- First gear of an electric gripper's drive, on the motor's 4 mm spindle.
- Datum: the spindle's end, measured back toward the motor.
- Mating wheel: 52 teeth, module 0.5, 20° pressure angle, profile shift −0.3; 2 mm wide, at 0 to 2 mm; axis 16.5 mm away.
- Motor face: its raised centre comes up to 3.3 mm. Another gear turns 0.3 mm in front of the spindle's end.
- Reduction in this stage: about 3.7 to 1.
- Torque 83 mN m lasting, 126 mN m at the peak, both ways; up to 6,700 rpm, greased.
- The spindle's far end can be backed up while something is pushed on.
- 3,000 a year.

52 teeth and a ratio of 3.7 give 14 teeth. A standard 20° pinion is undercut below 17, and 14 teeth need a shift of at least 0.18. I use +0.3, which also balances the wheel's −0.3, so the axes stay 16.5 mm apart.

At the peak the teeth carry 0.126 / 0.0035 = 36 N. On the wheel's 2 mm of width that bends them with about 110 MPa, which is modest for case-hardened 16MnCr5. The hard surface is there for wear at 6,700 rpm.

The gear is 3 mm wide: it covers the wheel fully, grips more of the spindle, and stays 0.3 mm off the motor's face. There is no room for a hub or set screw, so it is pressed on with 0.015 mm of interference. About 1 mm of metal remains between bore and tooth root. A 0.2 mm chamfer at one end of the bore leads the spindle in.

The blank is turned, hobbed and hardened. Hardening can shift the bore by about as much as the 0.015 mm of interference, so the bore is left a little small and honed to 3.985 mm afterwards.

The part in CadQuery (millimetres):

```python
"""Motor gear."""

import math
import cadquery as cq

BACKLASH = 0.06
SPUR_MODULE = 0.5
SPUR_SHIFT = 0.3
MOTOR_TEETH = 14
MOTOR_GEAR_W = 3
SPINDLE_D = 4


def polar(radius, angle):
    return radius * math.cos(math.radians(angle)), radius * math.sin(math.radians(angle))


def tooth_gap(module, teeth, width, shift=0):
    """The gap between two involute teeth, about +x."""
    pitch = module * teeth / 2
    pressure = math.radians(20)
    base, root, past = pitch * math.cos(pressure), pitch + (shift - 1.25) * module, pitch + (shift + 1.05) * module

    def involute(r):
        a = math.acos(min(base / r, 1))
        return math.tan(a) - a

    def half(r):
        return math.degrees(
            (math.pi / 2 - 2 * shift * math.tan(pressure)) / teeth
            + BACKLASH / (2 * pitch) - involute(pitch) + involute(r)
        )

    flank = [(r, half(r)) for r in (base + (past - base) * k / 4 for k in range(5))]
    upper = [polar(r, angle) for r, angle in flank]
    lower = [polar(r, -angle) for r, angle in flank]
    return (
        cq.Workplane("XY")
        .moveTo(*polar(root, -flank[0][1]))
        .lineTo(*polar(root, flank[0][1]))
        .lineTo(*upper[0])
        .spline(upper[1:], includeCurrent=True)
        .lineTo(past + 0.2 * module, 0)
        .lineTo(*lower[-1])
        .spline(lower[-2::-1], includeCurrent=True)
        .close()
        .extrude(width)
    )


bore = SPINDLE_D - 0.015
tip = SPUR_MODULE * (MOTOR_TEETH / 2 + 1 + SPUR_SHIFT)

wheel = (
    cq.Workplane("XZ")
    .polyline([
        (bore / 2, 0),
        (tip, 0),
        (tip, MOTOR_GEAR_W),
        (bore / 2 + 0.2, MOTOR_GEAR_W),
        (bore / 2, MOTOR_GEAR_W - 0.2),
    ])
    .close()
    .revolve(360, (0, 0), (0, 1))
)

# A tooth looks along +x.
gap = tooth_gap(SPUR_MODULE, MOTOR_TEETH, MOTOR_GEAR_W, shift=SPUR_SHIFT).val()
tooth_gaps = (
    cq.Workplane("XY")
    .polarArray(0, 180 / MOTOR_TEETH, 360, MOTOR_TEETH)
    .eachpoint(lambda loc: gap.moved(loc))
)

result = wheel.cut(tooth_gaps)
```
